An organizer's two upper slides must be tied to the cabinet's rear wall, whose distance varies. Design the tie, one for each slide, left and right.

Datums are the slide's back (x, inward), its nose (y) and its centre line (z). The fixed outer channel is 42.5 mm high and its edges end at x 9.7, z ±19.3 to ±20.4. It runs back to y 530; a bumper on it ends at y 535. Inside it, members move within z ±16.4. A mounting pad ends at y 409, and the space behind the slide is 3 mm.

The wall lies between y 552 and 583. The installer uses 3 or 4 mm wood screws, from the front. If the floor screws give way, two drawn baskets pull each tie up with about 120 N. It is seen when the basket is out, in a damp kitchen. 120,000 a year.

The distance is settled by sliding: a sleeve runs on the outer channel until the flange touches the wall. The sleeve is 94.6 mm long, so at the farthest wall 47 mm still grips the channel. It has 0.3 mm of play, and its lips hook over the channel's edges but stop at z ±18.85, clear of the moving members.

The flange turns inward and reaches 47 mm from the bracket's back, where a driver gets at it from the front. It has 3.5 mm holes for the thin screws, 4.5 mm holes for the thick ones, and 4.5 mm slots both ways for a hole that has run off.

At this volume a progressive die makes it from 1.2 mm DC01, which bends easily, and it is chrome plated. A neck with 2 mm reliefs separates the sleeve's bends from the flange's. The shape is symmetric about the centre line, so turned over it serves the other side.

The part in CadQuery (millimetres):

```python
"""Rear bracket: x runs inward from its own back, 1.5 behind the slide's back; y runs rearward from the sleeve's front end, not from the slide's nose; z from the slide's centre line."""

import cadquery as cq

SLIDE_H = 42.5
BRACKET_L = 99
BRACKET_T = 1.2
BRACKET_R = 1.2
BRACKET_PLAY = 0.3
BRACKET_H = SLIDE_H + 2 * (BRACKET_PLAY + BRACKET_T)
BRACKET_D, BRACKET_LIP, RELIEF = 12.7, 3.9, 2  # the lips hook over the outer member
KNEE = BRACKET_T + BRACKET_R
SLEEVE_L, NECK_H = BRACKET_L - KNEE - RELIEF, BRACKET_H - 2 * (KNEE + BRACKET_T)
FLANGE_L, FLANGE_R = 47, 2  # its holes take 3 and 4 mm wood screws
FLANGE_HOLES = ((23, 17, 3.5), (32, 17, 3.5), (27.5, 10, 4.5))  # x, z, diameter; above and below
FLANGE_SLOTS = ((40.5, 14, 10, 90), (40.5, -14, 10, 90), (30, 0, 17, 0))  # x, z, length, angle
SLOT_W = 4.5


def station(y):
    """Section plane across a slide, facing the front."""
    return cq.Workplane("XZ", origin=(0, y, 0))


# Sleeve: a C section, open between the lips
cavity = (
    station(SLEEVE_L)
    .center(BRACKET_D / 2, 0)
    .rect(BRACKET_D - 2 * BRACKET_T, BRACKET_H - 2 * BRACKET_T)
    .extrude(SLEEVE_L)
    .edges("|Y")
    .fillet(BRACKET_R)
)
mouth = (
    station(SLEEVE_L)
    .center(BRACKET_D, 0)
    .rect(BRACKET_D, BRACKET_H - 2 * BRACKET_LIP)
    .extrude(SLEEVE_L)
)
sleeve = (
    station(SLEEVE_L)
    .center(BRACKET_D / 2, 0)
    .rect(BRACKET_D, BRACKET_H)
    .extrude(SLEEVE_L)
    .edges("|Y")
    .fillet(KNEE)
    .cut(cavity)
    .cut(mouth)
)

# Neck: the bend from the sleeve to the flange
neck = (
    cq.Workplane("XY")
    .moveTo(0, SLEEVE_L)
    .lineTo(0, BRACKET_L - KNEE)
    .tangentArcPoint((KNEE, KNEE))
    .lineTo(KNEE + RELIEF, BRACKET_L)
    .lineTo(KNEE + RELIEF, BRACKET_L - BRACKET_T)
    .lineTo(KNEE, BRACKET_L - BRACKET_T)
    .tangentArcPoint((-BRACKET_R, -BRACKET_R))
    .lineTo(BRACKET_T, SLEEVE_L)
    .close()
    .extrude(NECK_H / 2, both=True)
)

# Flange
flange = (
    station(BRACKET_L)
    .center((FLANGE_L + KNEE + RELIEF) / 2, 0)
    .rect(FLANGE_L - KNEE - RELIEF, BRACKET_H)
    .extrude(BRACKET_T)
    .edges("|Y")
    .fillet(FLANGE_R)
)
for x, z, d in FLANGE_HOLES:
    flange = flange.cut(
        station(BRACKET_L).pushPoints([(x, z), (x, -z)]).circle(d / 2).extrude(BRACKET_T)
    )
for x, z, length, angle in FLANGE_SLOTS:
    flange = flange.cut(
        station(BRACKET_L).center(x, z).slot2D(length, SLOT_W, angle).extrude(BRACKET_T)
    )

result = sleeve.union(neck).union(flange)
```
